We need the core of a small splash-proof servo, 5,000 a year. It holds motor and sensor from below, carries the gears on top and sheds 2 W. Datum: centre of the lower joint face, z up.

- Frame opening: 41 x 20.5 mm. Upper joint: z = 22; the cover there has an eight-sided mouth, 17.2 mm wide, to be located. The covers above and below each have a gland with a 0.8 mm sealing ring, which presses on this part's joint face.
- Motor: x = 10.2, 17 mm across, front at z = 21, M1.6 screws at y = ±5.5. Its front has a 5.5 mm boss, 0.8 mm high. Its 5 mm pinion reaches z = 24.6.
- Sensor: x = -10.4, face at z = 20.5, 5.5 mm neck, 3 mm shaft upward, 1.2 mm peg at x = -14.4, M1.6 ears at y = ±6.5.
- Fixed 2 mm gear pins: x = 0.6 and 10.2. A 15.4 mm wheel turns on the first from z = 23.4; a hollow gear, 8 mm inside, on the second, crown at z = 28.
- Bearing 5 x 11 x 3: x = -10.4, underside z = 24.65, 220 N sideways.
- Case screws: 2 mm, at (±18.1, ±7.9).
- Lead grommet: 6.3 x 2.5 mm free, to be squeezed to 6 x 2.2 mm, at the -x end's foot.

Heat and gear centres decide this part. I mill it from 6061-T6 with its top deck in one piece, so the bearing spigot and both pin seats are cut in one holding, after anodising, and stay free of the coat.

The 17.06 mm motor bore ends in a shoulder at z = 21, against which the screws draw the motor. The wall beside it is 0.97 mm at the side panels. Seven grooves, 0.4 mm deep, add cooling surface.

A 7.4 mm hood covers the motor pinion and leaves 0.3 mm a side inside the hollow gear. Its top carries the second pin, and its flank is cut open where the 15.4 mm wheel meshes.

The bearing's spigot is 4.99 mm, so the inner ring slides on. It is bored 3.3 mm for the sensor shaft; 220 N at 1.6 mm above its shoulder bends it to about 36 MPa. The deck's edge, 0.05 mm a side smaller than the cover's mouth, locates that cover.

CAD program (build123d, mm):

```python
"""Middle case."""

from math import sqrt
from typing import NamedTuple
from build123d import *

UP = (Align.CENTER, Align.CENTER, Align.MIN)
DOWN = (Align.CENTER, Align.CENTER, Align.MAX)


class Teeth(NamedTuple):
    """Involute teeth."""

    module: float
    count: int
    shift: float
    pressure_angle: float = 20
    backlash: float = 0.02

    @property
    def pitch_d(self):
        return self.module * self.count

    @property
    def tip_d(self):
        return self.module * (self.count + 2 + 2 * self.shift)

    @property
    def root_d(self):
        return self.module * (self.count - 2.5 + 2 * self.shift)


LENGTH, WIDTH, CORNER_R = 40.4, 20, 1.8
MIDDLE_H = 22
SCREW_X, SCREW_Y = 18.1, 7.9  # four case screws from below
SCREW_CLEAR_D = 2.2
SMALL_SCREW_D = 1.6
SMALL_SCREW_L = 4
SMALL_CLEAR_D = 1.7
SMALL_TAP_D = 1.25
MOTOR_PINION = Teeth(0.3, 14, 0.3, backlash=0.04)
FIRST_WHEEL = Teeth(0.3, 50, -0.3, backlash=0.06)
THIRD_PINION = Teeth(0.5, 12, 0.4, backlash=0.01)
OUTPUT_WHEEL = Teeth(0.5, 32, -0.4, backlash=0.01)
OUTPUT_X = -10.4
CENTRE_X = OUTPUT_X + (OUTPUT_WHEEL.pitch_d + THIRD_PINION.pitch_d) / 2
MOTOR_X = CENTRE_X + (FIRST_WHEEL.pitch_d + MOTOR_PINION.pitch_d) / 2
DECK_T = 1.2  # the middle case's closed top, on which the gears stand
END_PLAY = 0.05
WHEEL_GAP = 0.25
OUTPUT_FLOAT = 0.1
PIN_SEAT_D = 2.005
CENTRE_PIN_Z = -0.2
OUTER_PIN_Z = 3.9
FIRST_WHEEL_FACE = 1
FIRST_SPIGOT_L = 1.15
HAT_H = 4.85
HAT_CROWN = 1.5
FIRST_Z = DECK_T + END_PLAY + FIRST_SPIGOT_L - FIRST_WHEEL_FACE
SECOND_Z = OUTPUT_Z = FIRST_Z + FIRST_WHEEL_FACE + WHEEL_GAP
LOWER_BEARING = (5, 11, 3)
DECK_SPIGOT_D = LOWER_BEARING[0] - 0.01
GLAND_X = 18.75
LOOP_R = 2
ROOM_HALF = 8.6
GROOVES, GROOVE_Z, GROOVE_PITCH, GROOVE_W, GROOVE_DEPTH = 7, 4.1, 2.15, 1.2, 0.4
PANEL_X, PANEL_W, PANEL_DEPTH, PANEL_R = 9.3, 9.8, 0.5, 0.8
PANEL_H = (GROOVES - 1) * GROOVE_PITCH + GROOVE_W
POCKET_X, POCKET_HALF, POCKET_REACH, POCKET_R, MOTOR_WEB = 18.7, 8.5, 8.3, 3.25, 1.3
MOTOR_BORE, MOTOR_LEAD_IN = 17.06, 0.15
POCKET_DEPTH, MOTOR_DEPTH = 20.5, 21  # to the seats of potentiometer and motor
NOTCH_W, NOTCH_H = 6, 2.2  # for the grommet; so low that the servo swings into a frame opening of 41
DECK_PLAY, DECK_LEAD_IN = 0.05, 0.2
HOOD_D, HOOD_BORE, HOOD_CEILING, HOOD_TOP, HOOD_BOSS_D = 7.4, 5.6, 3, 4, 4.6
HOOD_BOSS_TOP = SECOND_Z + HAT_H - HAT_CROWN - END_PLAY
WHEEL_ROOM_D = FIRST_WHEEL.tip_d + 0.4
PIN_DRILL_D, PIN_DRILL_PAST, PIN_LEAD_IN = 1.85, 0.5, 0.1  # each pin stands on the step where its reamed seat ends
DECK_SHOULDER_D, DECK_SHAFT_HOLE_D = 6, 3.3
DECK_SPIGOT_TOP = OUTPUT_Z + LOWER_BEARING[2] - 2 * END_PLAY
SPOT_FACE_D, SPOT_FACE_Z = 3.5, 0.8  # under the motor screws' heads
NECK_SEAT_H = 1.1  # centres the potentiometer, and has the hood's bore
MOTOR_D = 17
MOTOR_SCREW_Y = 5.5
POT_EAR_Y = 6.5
POT_PEG_R = 4
SCREW_PLACES = [(sx * SCREW_X, sy * SCREW_Y) for sx in (-1, 1) for sy in (-1, 1)]
MOTOR_SCREW_PLACES = [(MOTOR_X, k * MOTOR_SCREW_Y) for k in (-1, 1)]
POT_SCREW_PLACES = [(OUTPUT_X, k * POT_EAR_Y) for k in (-1, 1)]
POT_PEG_AT = (OUTPUT_X - POT_PEG_R, 0)
PIN_SEATS = [(CENTRE_X, CENTRE_PIN_Z, DECK_T), (MOTOR_X, OUTER_PIN_Z, HOOD_BOSS_TOP)]  # x, foot and mouth


def both_sides(half):
    """An outline that is symmetric about X, from its points on the +Y side in order of rising X."""
    return [(x, -y) for x, y in half] + half[::-1]


def octagon(end_x, half, reach, radius):
    """The case's inner outline: its corners pass inside the screws, at reach from the output axis."""
    diagonal = reach * sqrt(2) - OUTPUT_X
    side = [(-end_x, diagonal - end_x), (half - diagonal, half), (diagonal - half, half), (end_x, diagonal - end_x)]
    with BuildSketch(mode=Mode.PRIVATE) as outline:
        Polygon(*both_sides(side), align=None)
        fillet(outline.vertices(), radius)
    return outline.sketch


def gland_outline(grow=0):
    """The inner edge of the sealing glands in both covers. It is also the deck's edge, which locates the upper cover by its sides and corners."""
    half = ROOM_HALF - DECK_PLAY + grow
    return octagon(GLAND_X + grow, half, half, LOOP_R + grow)


def pocket_outline():
    """The pocket for the potentiometer, which ends at the web round the motor."""
    with BuildSketch(mode=Mode.PRIVATE) as pocket:
        add(octagon(POCKET_X, POCKET_HALF, POCKET_REACH, POCKET_R))
        with Locations((MOTOR_X, 0)):
            Circle(MOTOR_D / 2 + MOTOR_WEB, mode=Mode.SUBTRACT)
            Rectangle(LENGTH, WIDTH, align=(Align.MIN, Align.CENTER), mode=Mode.SUBTRACT)
        fillet(pocket.vertices().group_by(Axis.X)[-1], POCKET_R)
    return pocket.sketch


def gear_deck():
    """What stands on the middle case's top, with z = 0 at the seam."""
    with BuildPart(mode=Mode.PRIVATE) as deck:
        extrude(gland_outline(), amount=DECK_T)
        chamfer(deck.edges().group_by(Axis.Z)[-1], DECK_LEAD_IN)
        # Spigot for the lower bearing
        with Locations((OUTPUT_X, 0, 0)):
            Cylinder(DECK_SHOULDER_D / 2, OUTPUT_Z - OUTPUT_FLOAT, align=UP)
            Cylinder(DECK_SPIGOT_D / 2, DECK_SPIGOT_TOP, align=UP)
        chamfer(deck.edges().group_by(Axis.Z)[-1], DECK_LEAD_IN)
        # Hood over the motor pinion; it carries the outer pin, and the first wheel's room opens its side
        with Locations((MOTOR_X, 0, 0)):
            Cylinder(HOOD_D / 2, HOOD_TOP, align=UP)
            Cylinder(HOOD_BOSS_D / 2, HOOD_BOSS_TOP, align=UP)
        with Locations((CENTRE_X, 0, DECK_T)):
            Cylinder(WHEEL_ROOM_D / 2, HOOD_BOSS_TOP, align=UP, mode=Mode.SUBTRACT)
    return deck.part


with BuildPart() as case:
    with BuildSketch():
        RectangleRounded(LENGTH, WIDTH, CORNER_R)
    extrude(amount=MIDDLE_H)
    with Locations((0, 0, MIDDLE_H)):
        add(gear_deck())
    # The motor's bore ends in a shoulder, against which two screws draw and clock it
    with Locations((MOTOR_X, 0, 0)):
        Cylinder(MOTOR_BORE / 2, MOTOR_DEPTH, align=UP, mode=Mode.SUBTRACT)
        Cone(MOTOR_BORE / 2 + MOTOR_LEAD_IN, MOTOR_BORE / 2, MOTOR_LEAD_IN, align=UP, mode=Mode.SUBTRACT)
        Cylinder(HOOD_BORE / 2, MIDDLE_H + HOOD_CEILING, align=UP, mode=Mode.SUBTRACT)
    with Locations(*[(x, y, MIDDLE_H + SPOT_FACE_Z) for x, y in MOTOR_SCREW_PLACES]):
        Cylinder(SPOT_FACE_D / 2, DECK_T, align=UP, mode=Mode.SUBTRACT)
        Cylinder(SMALL_CLEAR_D / 2, SMALL_SCREW_L, align=DOWN, mode=Mode.SUBTRACT)
    # The potentiometer's seat: a pilot for its neck, and holes for its shaft, peg and screws
    extrude(pocket_outline(), amount=POCKET_DEPTH, mode=Mode.SUBTRACT)
    with Locations((OUTPUT_X, 0, 0)):
        Cylinder(HOOD_BORE / 2, POCKET_DEPTH + NECK_SEAT_H, align=UP, mode=Mode.SUBTRACT)
        Cylinder(DECK_SHAFT_HOLE_D / 2, MIDDLE_H + DECK_SPIGOT_TOP, align=UP, mode=Mode.SUBTRACT)
    with Locations(POT_PEG_AT):
        Cylinder(SMALL_TAP_D / 2, MIDDLE_H + DECK_T, align=UP, mode=Mode.SUBTRACT)
    with Locations(*POT_SCREW_PLACES):
        Cylinder(SMALL_SCREW_D / 2, MIDDLE_H + DECK_T, align=UP, mode=Mode.SUBTRACT)
    # Seats of the gear pins
    for x, foot, top in PIN_SEATS:
        with Locations((x, 0, MIDDLE_H + top)):
            Cylinder(PIN_SEAT_D / 2, top - foot, align=DOWN, mode=Mode.SUBTRACT)
            Cylinder(PIN_DRILL_D / 2, top - foot + PIN_DRILL_PAST, align=DOWN, mode=Mode.SUBTRACT)
            Cone(PIN_SEAT_D / 2, PIN_SEAT_D / 2 + PIN_LEAD_IN, PIN_LEAD_IN, align=DOWN, mode=Mode.SUBTRACT)
    # Cooling grooves all round
    with BuildSketch(*[Plane.XY.offset(GROOVE_Z + k * GROOVE_PITCH) for k in range(GROOVES)]):
        Rectangle(LENGTH + 2, WIDTH + 2)
        RectangleRounded(LENGTH - 2 * GROOVE_DEPTH, WIDTH - 2 * GROOVE_DEPTH, CORNER_R - GROOVE_DEPTH, mode=Mode.SUBTRACT)
    extrude(amount=GROOVE_W, mode=Mode.SUBTRACT)
    # Plain panel over the motor
    for way in (-1, 1):
        with BuildSketch(Plane.XZ.offset(way * WIDTH / 2)):
            with Locations((PANEL_X, GROOVE_Z + PANEL_H / 2)):
                RectangleRounded(PANEL_W, PANEL_H, PANEL_R)
        extrude(amount=-way * PANEL_DEPTH, mode=Mode.SUBTRACT)
    with Locations(*SCREW_PLACES):
        Cylinder(SCREW_CLEAR_D / 2, MIDDLE_H, align=UP, mode=Mode.SUBTRACT)
    with Locations((-LENGTH / 2, 0, 0)):
        Box(LENGTH - 2 * POCKET_X + 1, NOTCH_W, NOTCH_H, align=UP, mode=Mode.SUBTRACT)

result = case.part
```
